- Closes the top of a dark test tunnel. Light from the hall above must not get in.
- Datum: x = 0 at the frame's front, y = 0 its middle; sizes in mm. The frame is 2,000 long and 750 wide, of 45 mm profile with slots on top.
- Cross members lie at x = 22.5, 777.5, 1,477.5 and 1,977.5, and take M5 screws. Lengthwise members start at y = ±330.
- The two front posts, 45 square, rise past the roof outside y = ±330. Between them stands an upright panel whose rear face is at x = 10.
- A stack light of 0.4 kg stands at (195, −260) on two M5 screws 42 apart, with its cable through the middle. A lamp cable passes at (62, −60). Both cables need 20 mm holes; the lamp's has a grommet.
- Ten a year.

Light finds every butt joint, so the sheet doesn't sit between the members but lies on them. It is 680 mm wide and laps each lengthwise member by 10 mm. One piece covers the whole length, 1,976 mm, because a seam would need its own seal.

It starts at x = 12, 2 mm behind the upright panel, and ends 12 mm short of the rear. The front corners are notched round the posts: 0.5 mm clear at the side, and 4 mm behind, where the notch has a 4 mm corner radius that a router can cut. Left open, the notches would let light in: at each post's inner corner a sliver about 2 mm long and 0.5 mm wide lies over no member, and the profiles' rounded edges widen it. So once the roof is screwed down, a 5 mm bead of black silicone closes each notch along the post's side and rear.

Black PVC, 5 mm thick, is opaque and needs no paint. At about 9 kg, one person can handle it. It carries only itself and the stack light, which stands near a lengthwise member.

Eight screws at y = ±250 go into the cross members' slots. PVC grows by 0.07 mm per metre and degree, the frame's aluminium by 0.023, which makes 0.9 mm for 10 degrees over the 1,955 mm between the end screws. Eight 5.5 mm holes would give only 0.5 mm; beyond that the sheet would bow, and could lift off the lengthwise members and let light in. So only the front two are 5.5 mm: their screws are tightened firmly, and hold the sheet still at the notches, where sliding would tear the silicone. The other six are 9 mm, which gives 2 mm either way, enough for 20 degrees warmer or colder than at fitting. With the sheet 2 mm aside, a 9.5 mm screw head would no longer cover such a hole, so each of these six screws has a 15 mm washer, which still overlaps the hole's edge by 1 mm. They are tightened only lightly, so that the sheet can slide under them. The two cable holes are 20 mm. A brush grommet keeps the lamp's dark, and the stack light's foot covers the other. Everything is cut in one clamping.

CAD program (OpenSCAD, mm):

```openscad
// Roof.

$fn = 96;

SIDES = [-1, 1];  // near and far

CLEAR_5 = 5.5;  // clearance hole
P = 45;
H = P / 2;
LENGTH = 2000;
WIDTH = 750;
INNER = WIDTH - 2 * P;
INNER_Y = INNER / 2;
DIVIDER_X = 755 + H;
MIDDLE_X = 1455 + H;
REAR_X = LENGTH - H;
PANEL_T = 5;
PANEL_GAP = 0.5;
BEND_R = 4;
ROOF_LAP = 10;
ROOF_ENDS = 12;
SCREW_Y = 250;
LEAD_HOLE = 20;
SLIDE_HOLE = 9;  // leaves an M5 screw 2 either way, as PVC outgrows the frame; a 15 mm washer covers it
LAMP_LEAD = [62, -60];
STACK_LIGHT = [195, -260];
STACK_LIGHT_FOOT = [[-21, 0], [21, 0]];

function roof_screws(xs) = [for (x = xs, s = SIDES) [x, s * SCREW_Y]];

module holes(d, points) {
    for (p = points)
        translate(p) circle(d = d);
}

module rounded_rectangle(size, r) {
    offset(r = r)
        square([size.x - 2 * r, size.y - 2 * r], center = true);
}

// Laps over the lengthwise members, to keep the light out.
module roof() {
    linear_extrude(PANEL_T)
        difference() {
            translate([LENGTH / 2, 0])
                square([LENGTH - 2 * ROOF_ENDS, INNER + 2 * ROOF_LAP], center = true);

            // black silicone closes the notches round the posts
            for (s = SIDES)
                translate([0, s * (INNER_Y + P - PANEL_GAP)])
                    rounded_rectangle([2 * (P + BEND_R), 2 * P], BEND_R);

            // the front pair holds the sheet still at the notches
            holes(CLEAR_5, roof_screws([H]));
            translate(STACK_LIGHT) holes(CLEAR_5, STACK_LIGHT_FOOT);
            holes(SLIDE_HOLE, roof_screws([DIVIDER_X, MIDDLE_X, REAR_X]));
            holes(LEAD_HOLE, [STACK_LIGHT, LAMP_LEAD]);
        }
}

roof();
```
